Our scrubbing robot drops its worn disc brushes by itself: the brush deck lifts them against fixed pins, which push them off their magnets. Three pins serve each of two discs.

Heights are from the floor. The pins hang from a steel plate whose underside is at 193 mm. With the deck down, a disc's top is at 40 mm. For travel the deck rises 35 mm, and the disc must then still be 5 mm clear. At the full 50 mm lift it must have been pushed 10 mm.

The pins pass through 18 mm holes in the deck, which drift 2.4 mm forward and back again on the way up. The lift can put 750 N along one pin.

Two of the pins also stop the sliding bumper plate, which lies up to 17 mm below the chassis plate. Someone dragging the machine by its bumper can load one pin with 360 N sideways there. The place is wet. Quantity: 9,000 a year.

The two deck heights fix the lower end: 40 + 35 + 5 = 80 mm, and the same point gives 10 mm of push at full lift. The pin is therefore 193 − 80 = 113 mm long.

The sideways load sets the diameter. At the plate, 360 N × 17 mm = 6,120 N mm. A 10 mm bar has a section modulus of 98 mm³ and sees 62 MPa. A 6 mm bar would see 289 MPa and bend. The hole sets the upper limit: 10 mm leaves 4 mm all round, and 1.6 mm at the worst point of the drift. Along the pin, 750 N is only 10 MPa.

Nothing calls for a head, a thread or a shoulder, so it is plain round mild steel bar, sawn square, welded under the plate and powder coated with it.

The part in build123d (millimetres):

```python
"""Ejector pin, drawn upside down: z = 0 is the end welded under the plate, and z runs down toward the floor."""

import math
from build123d import *

UP = (0, 0, 1)
WALL = 3
BASE_TOP = 200
FLOOR_Z, FLOOR_T = BASE_TOP - WALL, 4
UNDER = FLOOR_Z - FLOOR_T
EJECTOR_Z = 80
EJECTOR_D = 10


def tan(degrees):
    return math.tan(math.radians(degrees))


EJECTOR_LONG = UNDER - EJECTOR_Z
d = EJECTOR_D
start = (0, 0, 0)
way = UP
length = EJECTOR_LONG
draft = 0

at = Plane(start, z_dir=way)

result = Solid.make_cone(d / 2, d / 2 + length * tan(draft), length, at) if draft else Solid.make_cylinder(d / 2, length, at)
```
